- Carries the operator's seat on top of a four-legged stand, on a machine that shakes.
- All places are from the plate's centre.
- Legs: 38.1 mm square, on centres 460 × 335 mm.
- Seat: four M10 screws from below, on 330 × 220 mm.
- Seat switch: a 36 mm body comes up through the centre. Its flange stays underneath, with two M6 screws 60 mm apart, in line with the legs' 460 mm.
- A hose screen's foot lies along one short side: three M8 screws in a row 233 mm from the centre, at a pitch of 120 mm, put in from above. One fitter does all this alone.
- Load: 1,200 N, doubled for shaking.
- 40 a year, outdoors.

Everything here is a hole pattern in a flat sheet, so I laser-cut it from 6.35 mm S235 and do without brackets.

The plate spans 460 mm between legs. Taken as a beam with 1,200 N in the middle, less the switch's hole, it sees 138 N·m over 2.3 cm³, about 59 MPa. Shaking doubles that to 118, which S235 carries.

The outline is 510 × 385 mm, 6 mm beyond the legs all round, so each leg has a ledge for its fillet weld. Corners are rounded to 12 mm because people brush past them.

The seat's screws pass through 11 mm holes, as the seat has its own threads. The switch and the screen are threaded into the plate itself. Its thickness gives the M8 five turns, and there are no nuts that a second man would have to hold. The centre hole is 38 mm, 1 mm clear all round the switch.

The model, in FreeCAD:

```python
"""Seat plate."""

import FreeCAD as App
import Part
from FreeCAD import Vector

PLATE_6 = 6.35
THIN_WALL = 3.175
STAND = (460, 335)
STAND_TUBE = (38.1, THIN_WALL)
SEAT_SCREWS = (330, 220)
SCREEN_AT = (-290, -160)
SCREEN_BOLTS = [(57, 40 + 120 * k) for k in range(3)]
SEAT_SWITCH = (36, 46)
SWITCH_SCREWS = 60
CLEAR = {6: 6.6, 8: 9, 10: 11, 12: 13.5, 16: 17.5, 20: 22, 24: 25, 30: 31}


def corners(length, width):
    return [(sx * length / 2, sy * width / 2) for sx, sy in ((-1, -1), (1, -1), (1, 1), (-1, 1))]


def oblong(length, width, r, t):
    box = Part.makeBox(length, width, t, Vector(-length / 2, -width / 2, 0))
    return box.makeFillet(r, [e for e in box.Edges if e.BoundBox.ZLength > t / 2])


def cut_round(shape, points, d):
    tools = [Part.makeCylinder(d / 2, PLATE_6 + 2, Vector(x, y, -1)) for x, y in points]
    return shape.cut(tools)


SWITCH_POINTS = [(s * SWITCH_SCREWS / 2, 0) for s in (-1, 1)]
SCREEN_POINTS = [(SCREEN_AT[0] + x, SCREEN_AT[1] + y) for x, y in SCREEN_BOLTS]

plate = oblong(STAND[0] + STAND_TUBE[0] + 12, STAND[1] + STAND_TUBE[0] + 12, 12, PLATE_6)
plate = cut_round(plate, corners(*SEAT_SCREWS), CLEAR[10])
plate = cut_round(plate, [(0, 0)], SEAT_SWITCH[0] + 2)
# M6 and M8 threads, at their full diameter
plate = cut_round(plate, SWITCH_POINTS, 6)
plate = cut_round(plate, SCREEN_POINTS, 8)

result = plate
Part.show(result)
```
